Two of these hold down the 14 kg battery of a ground robot, and they also prop up the lid above when cargo lies on it. Measured from the hull's floor and the battery's centre line, the battery is 180 mm wide with its top at 135.2 mm, and the tray round its foot is 183 mm wide. A foam pad, 160 × 30 mm, lies on top and is to be squeezed to 4.2 mm, which takes about 265 N. M6 studs stand in the floor 108 mm to each side. Two rubber buffers, 28 mm across and 25 high, are glued on top, 60 mm to each side; the lid's underside is at 167.6 mm. The cargo's centre lies 68 mm to one side, so its 500 N rests mainly on one buffer of each strap. A thin heat shield is welded to each leg. 240 a year.

A bridge of flat steel does both jobs: it clamps the battery through the foam and carries the lid's load past it to the floor.

The underside is at 139.4 mm, the battery's top plus 4.2 for the squeezed foam. With 3 mm of steel and 25 mm of buffer the top comes to 167.4, just 0.2 below the lid as drawn. But the foam's 265 N bow the top up by about 0.4 mm at the buffers, so they press lightly on the lid even without cargo; the rubber takes up the difference. The legs are 186 mm apart inside and clear the tray by 1.5 mm on each side.

The strap is 30 mm wide, to carry the 28 mm buffers. With 250 N on one buffer, 34.5 mm from the middle of its leg, the top sees at most 250 × 34.5/45 = 192 MPa, below the 235 of S235. The same sum at 2 mm gives 431. Cargo that loads one strap more than the other is to be tested.

It is laser cut and bent from one strip. The feet reach out to 117 mm and have 7 mm holes over the studs.

The part in CadQuery (millimetres):

```python
"""Battery strap."""

import cadquery as cq

BELLY_Z = 198
SKIN = 2
FLOOR_Z = BELLY_Z + SKIN
BATTERY = (180, 440, 130)
TRAY_T = 1
CUSHION_GAP = 4.2
STRAP_W = 30
STRAP_T = 3
STRAP_X = 93
STRAP_STUD = 108
STRAP_END = 117
BATTERY_Z = FLOOR_Z + TRAY_T + CUSHION_GAP
STRAP_H = BATTERY_Z + BATTERY[2] + CUSHION_GAP - FLOOR_Z
STUD_HOLE = 7

x, top = STRAP_X, STRAP_H
line = [(-STRAP_END, 0), (-x, 0), (-x, top), (x, top), (x, 0), (STRAP_END, 0)]
other = [
    (-STRAP_END, STRAP_T),
    (-x - STRAP_T, STRAP_T),
    (-x - STRAP_T, top + STRAP_T),
    (x + STRAP_T, top + STRAP_T),
    (x + STRAP_T, STRAP_T),
    (STRAP_END, STRAP_T),
]
strap = cq.Workplane("XZ").polyline(line + other[::-1]).close().extrude(STRAP_W / 2, both=True)

# Bends: the inside radius is the sheet thickness
inside = [other[1], line[2], line[3], other[4]]
outside = [line[1], other[2], other[3], line[4]]
for corners, radius in ((inside, STRAP_T), (outside, 2 * STRAP_T)):
    for px, pz in corners:
        strap = strap.edges(cq.selectors.NearestToPointSelector((px, 0, pz))).fillet(radius)

# Stud holes in the feet
studs = (
    cq.Workplane("XY")
    .pushPoints([(-STRAP_STUD, 0), (STRAP_STUD, 0)])
    .circle(STUD_HOLE / 2)
    .extrude(STRAP_T)
)

result = strap.cut(studs)
```
